Cooling air for the battery and electronics of a small electric aircraft comes in through the top of its front hatch. This part lines that opening and leads the air down and aft into the bay.

The hatch is a foam shell, 5 mm thick. Its opening is 49.2 mm wide and 42 mm long at the sides, with the front edge as datum; the rear edge curves 7 mm forward in the middle. The liner's rim lies 3 mm below the outside, parallel to it. The battery's top is 35 mm below the rim at the front, and air must be free to leave toward the rear. The piece goes in from below and is fixed for good.

It sits in full sun, at up to 25 m/s, and carries no load but air. Every gram counts. Make 3,000 a year.

With only air to carry, the liner can be a thin skin, so it is thermoformed from ASA sheet, which stands the sun. The wall is 0.8 mm.

The shape is a wedge. Its floor starts at the rim in front and falls 19 mm over 42 mm, about 24°, so it turns the air downward and stays clear of the battery. The rear is left open over its full width, which gives the air a way out of roughly 46 × 15 mm below the shell.

The rim is 49 mm wide and fits the opening with 0.1 mm on each side. The side walls lean in by 3° so the piece comes off its form, and the lower edges are rounded to 2.5 mm so the sheet does not thin out there. It is formed over a longer wedge and trimmed to 41 mm, 1 mm short of the opening's rear corners. Glue holds it to the foam.

CAD program (CadQuery, mm):

```python
"""Inlet scoop."""

import math
import cadquery as cq

INLET_W = 49
INLET_Y = (-163, -121)
INLET_DEPTH = 19
INLET_T = 0.8
INLET_DRAFT = 3


def tan(angle):
    return math.tan(math.radians(angle))


INLET_L = INLET_Y[1] - INLET_Y[0]


def inlet_wedge(shrink, past):
    """The scoop's outside, or with shrink its inside: it hangs from z = 0 and deepens aft."""
    slope = INLET_DEPTH / INLET_L
    rise = shrink * math.hypot(1, slope)
    end = INLET_L + past
    bottom = -3 * INLET_DEPTH
    top_x = INLET_W / 2 - shrink + past * tan(INLET_DRAFT)
    bottom_x = INLET_W / 2 - shrink + bottom * tan(INLET_DRAFT)

    # side view, down to the sloping floor
    side = (
        cq.Workplane("YZ")
        .polyline([((rise - past) / slope, past), (end, past), (end, rise - slope * end)])
        .close()
        .extrude(INLET_W, both=True)
    )
    # front view, with the drafted sides
    front = (
        cq.Workplane("XZ")
        .polyline([(-top_x, past), (top_x, past), (bottom_x, bottom), (-bottom_x, bottom)])
        .close()
        .extrude(2 * end, both=True)
    )
    # the two long edges between floor and sides
    return side.intersect(front).edges("not(|X or |Y or >Y)").fillet(2.5 - shrink)


limits = (
    cq.Workplane("XY")
    .box(2 * INLET_W, INLET_L - 1, 2 * INLET_DEPTH, centered=(True, False, False))
    .translate((0, 0, -2 * INLET_DEPTH))
)

result = inlet_wedge(0, 4).cut(inlet_wedge(INLET_T, 4)).intersect(limits)
```
